This is the front wall of a small walking robot's torso. The datum is midway between the two hip roll shafts, which lie fore and aft at x ±32.5 mm. The hip servos' front faces are 19.25 mm ahead, with 12 mm collars round the shafts and screw holes at x ±12.5, z ±7.3 and x ±5.2, z 0. Horn discs 20 mm across turn from 21.5 mm ahead. The wall also joins side plates with inner faces at x ±52.25 (holes 14.5 ahead, z 52 and 82), a top plate with its underside at z 90 (holes x ±42.5, 13.5 ahead), and a battery tray threaded at x ±28.5, z 26.5. From z 44 to z 84, shoulder servos fill the torso to 10 mm ahead of the datum. Each hip servo can stall at 1.78 N m and must be removable downward. 1,000 are needed a year, for indoor use.

One plate can meet all these neighbours if it carries its own tabs. I cut it by laser from 1.5 mm aluminium 5052-H32 and bend six tabs back: two on each side for the side plates and two under the top plate. At 1.5 mm its outside is 20.75 mm ahead, which leaves 0.75 mm to the horn discs. The side tabs stop 10.5 mm ahead of the datum, 0.5 mm short of the shoulder servos.

Each tab has a 3.6 mm hole for a clinch nut, because 1.5 mm of sheet holds fewer than four turns of an M2 thread. These holes are drilled after bending. Slots 13 mm wide run from the hip shafts out through the lower edge, so a servo's 12 mm collar can leave downward. The outline is 85 mm wide at the pelvis and widens above the waist to reach the side plates. Relief notches free the roots of the top tabs.

The part in build123d (millimetres):

```python
"""Front frame."""

from build123d import *

WIDTH = 190
SHEET = 1.5
SHEET_BEND = 2 * SHEET
M2_CLEAR = 2.2
CLINCH_HOLE = 3.6
SERVO_HEAD = 10
SERVO_TAIL = 30
SERVO_HALF = 10
HORN_SIDE, IDLER_SIDE = 19.25, 21.25  # the case's two faces from the middle of the joint
CASE_HALF = (HORN_SIDE + IDLER_SIDE) / 2
GRID_AT, GRID = 20, 7.3
HORN_SIDE_HOLES = [(GRID_AT, GRID), (GRID_AT, -GRID), (GRID_AT + GRID, 0)]
IDLER_SIDE_HOLES = [(GRID_AT + i * GRID, j * GRID) for i in (-1, 1) for j in (1, -1)]
CASE_HOLES = HORN_SIDE_HOLES + IDLER_SIDE_HOLES
COLLAR_HOLE = 13
DISC_FACE = 25.5
YOKE_REACH = 25
HIP_X, SHOULDER_X, SHOULDER_Z = 32.5, WIDTH / 2 - SERVO_HALF - SHEET, 74
TORSO_TOP, TORSO_HALF = 91.5, SHOULDER_X - YOKE_REACH - DISC_FACE + HORN_SIDE
PELVIS_HALF, WAIST_Z, ARMPIT_Z = HIP_X + SERVO_HEAD, 24, SHOULDER_Z - SERVO_TAIL
TAB_END, TAB_HOLE_Y, TAB_HOLE_Z, TAB_WIDTH = 10.5, 14.5, (52, 82), 10
FRAME_SPARE_HOLES, FRAME_SPARE_D = [(0, 55.5), (0, 87.5)], 3.4
TOP_TAB, TOP_HOLE = (37, 48, 9.5), (42.5, 14.5)
TRAY_HOLE = (28.5, 26.5)


def outline(*corners):
    """A closed outline; a corner's third number is its radius."""
    with BuildSketch() as sketch:
        Polygon(*[corner[:2] for corner in corners], align=None)
        for x, y, *radius in corners:
            if radius:
                fillet(sketch.vertices().sort_by_distance((x, y, 0))[0], radius[0])
    return sketch.sketch


def both_sides(*corners):
    """An outline that is symmetric about x = 0, from the corners of its +x half."""
    return outline(*corners, *[(-x, *rest) for x, *rest in reversed(corners) if x])


def bend(plane, start, end, angle, thick, radius=None):
    """Bends on the edge from start to end of a face that stands on plane, outward to the edge's left; a positive angle folds
    toward the plane's normal. Gives the plane of the flange, with x along the edge and y = 0 where the bend ends."""
    a, b, up = plane.from_local_coords(start), plane.from_local_coords(end), plane.z_dir
    along, radius = (b - a).normalized(), radius or thick
    hinge = Axis(a + up * (thick + radius if angle > 0 else -radius), along if angle > 0 else -along)
    revolve(Face(Wire.make_polygon([a, b, b + up * thick, a + up * thick])), hinge, abs(angle))
    origin = Vertex(a + along * (plane.origin - a).dot(along)).rotate(hinge, abs(angle))
    turn = Axis((0, 0, 0), hinge.direction)
    return Plane(Vector(origin), along, up.rotate(turn, abs(angle)))


def holes(places, d):
    with BuildSketch() as sketch:
        with Locations(*places):
            Circle(d / 2)
    return sketch.sketch


def panel(x0, x1, y0, y1, radius=1):
    """A flange that starts at y0 and has round corners at y1."""
    return outline((x0, y0), (x1, y0), (x1, y1, radius), (x0, y1, radius))


def on_hip_servos(places):
    return [(side * (HIP_X - x), y) for side in (1, -1) for x, y in places]


def mirrored(*places):
    return [(side * x, y) for x, y in places for side in (1, -1)]


def frame_outline():
    """Pelvis, waist and chest, with the holes for the battery tray and for both faces of the hip servos.
    The torso's rear wall shares these holes; those for the servos' rear faces stay empty here."""
    half, ledge, inner = TORSO_HALF - SHEET_BEND, TORSO_TOP - SHEET - SHEET_BEND, TOP_TAB[0]
    with BuildSketch() as sketch:
        add(both_sides((PELVIS_HALF, -SERVO_HALF, 1), (PELVIS_HALF, WAIST_Z, 3), (half, ARMPIT_Z - 5, 3), (half, ledge), (inner, ledge),
                       (inner, ledge - 1, 0.7), (inner - SHEET, ledge - 1, 0.7), (inner - SHEET, TORSO_TOP, 1)))
        add(holes(on_hip_servos(CASE_HOLES) + mirrored(TRAY_HOLE), M2_CLEAR), mode=Mode.SUBTRACT)
    return sketch.sketch


def add_tabs(plane, depth, angle):
    """Four tabs that reach between the side plates and two under the top plate, each with a hole for a clinch nut.
    depth is from the frame's inner face to the datum."""
    half, ledge, length = TORSO_HALF - SHEET_BEND, TORSO_TOP - SHEET - SHEET_BEND, depth - SHEET - TAB_END
    inner, outer, reach = TOP_TAB
    for side in (1, -1):
        for z in TAB_HOLE_Z:
            tab = bend(plane, (side * half, z + side * TAB_WIDTH / 2), (side * half, z - side * TAB_WIDTH / 2), angle, SHEET)
            with BuildSketch(tab) as sketch:
                add(panel(-side * z - TAB_WIDTH / 2, -side * z + TAB_WIDTH / 2, 0, length))
                add(holes([(-side * z, length - TAB_HOLE_Y + TAB_END)], CLINCH_HOLE), mode=Mode.SUBTRACT)
            extrude(sketch.sketch, SHEET)
        ends = sorted((side * inner, side * outer))
        with BuildSketch(bend(plane, (ends[0], ledge), (ends[1], ledge), angle, SHEET)) as sketch:
            add(panel(*ends, 0, reach))
            add(holes([(side * TOP_HOLE[0], CASE_HALF - SHEET - TOP_HOLE[1])], CLINCH_HOLE), mode=Mode.SUBTRACT)
        extrude(sketch.sketch, SHEET)


plate = Plane.XZ.offset(HORN_SIDE)
with BuildPart() as frame:
    with BuildSketch(plate):
        add(frame_outline())
        with Locations(*on_hip_servos([(0, -SERVO_HALF)])):  # open below, so that a hip servo drops out
            SlotCenterToCenter(2 * SERVO_HALF, COLLAR_HOLE, rotation=90, mode=Mode.SUBTRACT)
        add(holes(on_hip_servos([(-GRID, GRID)]), M2_CLEAR), mode=Mode.SUBTRACT)
        add(holes(FRAME_SPARE_HOLES, FRAME_SPARE_D), mode=Mode.SUBTRACT)
    extrude(amount=SHEET)
    add_tabs(plate, HORN_SIDE, -90)

result = frame.part
```
